- Sliding lock that holds a drone's removable wing or tail on its pin and lets go at the press of a finger.
- Datum: the pin's axis, with x toward the finger.
- Pin: 6 mm head with a coned tip, then a 3.5 mm waist, 4.8 mm long. The cone must push the lock aside by itself.
- Housing: 4.4 mm high, 12.7 mm wide, from x = -8.05 to 7.57. An opening 6.8 mm wide leads out toward the finger.
- A 4 mm coil spring pushes toward +x with 5.3 N.
- The outer skin lies at x = 16.5 on the wings and 18.5 on the tail. The lock must stay within reach there when pressed.
- Pull: 74 N, the whole aircraft hanging from one wing.
- Outdoors, dusty. 4,000 a year.

One flat profile can be lock, guide and push button, so I laser-cut it from 4 mm aluminium, then tumble and anodise it so that it slides.

The body is 12 mm wide, and its shoulder at x = 7.5 rests against the housing. The slot is 6.6 mm wide and runs from x = -1.9 to 5.7. At rest its end reaches 1.1 mm under the pin's head. The crescent in contact is about 6.0 mm², so 74 N presses with 12.3 MPa.

The back edge at x = -6 leaves 2 mm of travel. Pressed home, the slot clears the head by 0.9 mm on one side and 0.7 mm on the other.

The button is 6 mm wide and ends at x = 21. It stands 4.5 mm out of the wing joint and 2.5 mm out of the tail joint, so 0.5 mm still shows at the tail when fully pressed.

CAD program (FreeCAD, mm):

```python
"""Latch plate."""

import FreeCAD as App
import Part
from FreeCAD import Vector

PIN_D = 6
PIN_HOLE = 6.6
SLIDER_T = 4
SLIDER_W = 12
SLIDER_XS = (-6, 7.5, 21)
BUTTON_W = 6
LATCH_BITE = 1.1


def oblong(u0, u1, v0, v1, radius):
    box = Part.makeBox(u1 - u0, v1 - v0, SLIDER_T, Vector(u0, v0, 0))
    upright = [e for e in box.Edges if e.BoundBox.ZLength > SLIDER_T / 2]
    return box.makeFillet(radius, upright)


def slot(u0, length, width):
    """A slot along x from u0, centred on y = 0."""
    r = width / 2
    a, b = u0 + r, u0 + length - r
    wire = Part.Wire([
        Part.LineSegment(Vector(a, -r, 0), Vector(b, -r, 0)).toShape(),
        Part.Arc(Vector(b, -r, 0), Vector(b + r, 0, 0), Vector(b, r, 0)).toShape(),
        Part.LineSegment(Vector(b, r, 0), Vector(a, r, 0)).toShape(),
        Part.Arc(Vector(a, r, 0), Vector(a - r, 0, 0), Vector(a, -r, 0)).toShape(),
    ])
    return Part.Face(wire).extrude(Vector(0, 0, SLIDER_T))


back, shoulder, button = SLIDER_XS
plate = oblong(back, shoulder, -SLIDER_W / 2, SLIDER_W / 2, 0.5)
plate = plate.fuse(oblong(0, button, -BUTTON_W / 2, BUTTON_W / 2, 1.5)).removeSplitter()
# this end of the slot lies in the pin's groove
plate = plate.cut(slot(LATCH_BITE - PIN_D / 2, PIN_HOLE + 1, PIN_HOLE))

result = plate
Part.show(result)
```
